Each of the three main axes of a welding robot needs a last stop that a fitter can renew by hand: a pin in a Ø32 mm socket, 48 mm deep below its keeper's seat, in cast aluminium that yields at 165 MPa, held down by an 18 mm washer whose screw stands 23 mm from the pin's axis. Over its free end goes a urethane sleeve of 21.4 mm bore, 35 mm outside and 18 mm long, which a cast lug meets with its nearest edge 37 mm above the seat, and there are 54 mm of room above that seat while the robot works. To change a pin, the fitter turns the joint until the pin stands clear: beside the arm at two of the axes, and under a 72 × 44 mm window in the deck at the upright one. The drives push with up to 16 kN, under which the pin must not fold, but in a runaway of up to 570 J it has to bend, not snap, before the socket is crushed; 900 are needed a year.

The pin is a fuse, so its neck is sized to fold between the drive's push and the socket's limit. I turn it from S355 and leave it soft, so that it bends. Bar of this thickness yields at 345 MPa, so a 22 mm neck folds at 22³/6 × 345 = 612 N m. A leaning pin bears on the lug's nearest edge and the neck starts 2 mm above the foot, so the lever is 35 mm and the force 17.5 kN, above the drives' 16. Its outer fibres yield earlier, so a hard push can leave a slight set.

Hardened by bending, the neck may take 25 kN. The Ø32 × 48 foot then presses the socket's edge with 25000/(32 × 48) × (1 + 6 × 61/48) = 140 MPa, under 165.

The foot is 0.04 mm under its socket and chamfered, so it lifts out by hand. The short cone at the neck's root starts at Ø26 and leaves a flat rim, of which the washer covers 2 mm. The neck ends 51 mm up, and the sleeve grips it by 0.6 mm.

The model, in FreeCAD:

```python
"""Stop pin."""

import FreeCAD as App
import Part
from FreeCAD import Vector

SLIP = 0.04  # comes off spigots and sliding shafts


def turned(section):
    """Revolves a section of corners (diameter, level)."""
    corners = [Vector(d / 2, 0, level) for d, level in section]
    face = Part.Face(Part.makePolygon([*corners, corners[0]]))
    return face.revolve(Vector(0, 0, 0), Vector(0, 0, 1), 360)


STOP_FOOT = 32
STOP_DEPTH = 48
STOP_NECK = 22
STOP_ROOT = 2
STOP_REACH = 51
STOP_OUTSIDE = [(STOP_FOOT - 2, -STOP_DEPTH), (STOP_FOOT - SLIP, 1 - STOP_DEPTH), (STOP_FOOT - SLIP, 0), (STOP_NECK + 2 * STOP_ROOT, 0), (STOP_NECK, STOP_ROOT), (STOP_NECK, STOP_REACH - 1),
                (STOP_NECK - 2, STOP_REACH)]


def make_stop_pin():
    """The top of its foot is z = 0."""
    return solid_of(STOP_OUTSIDE)


def solid_of(outside):
    return turned([(0, outside[0][1]), *outside, (0, outside[-1][1])])


result = make_stop_pin()
Part.show(result)
```
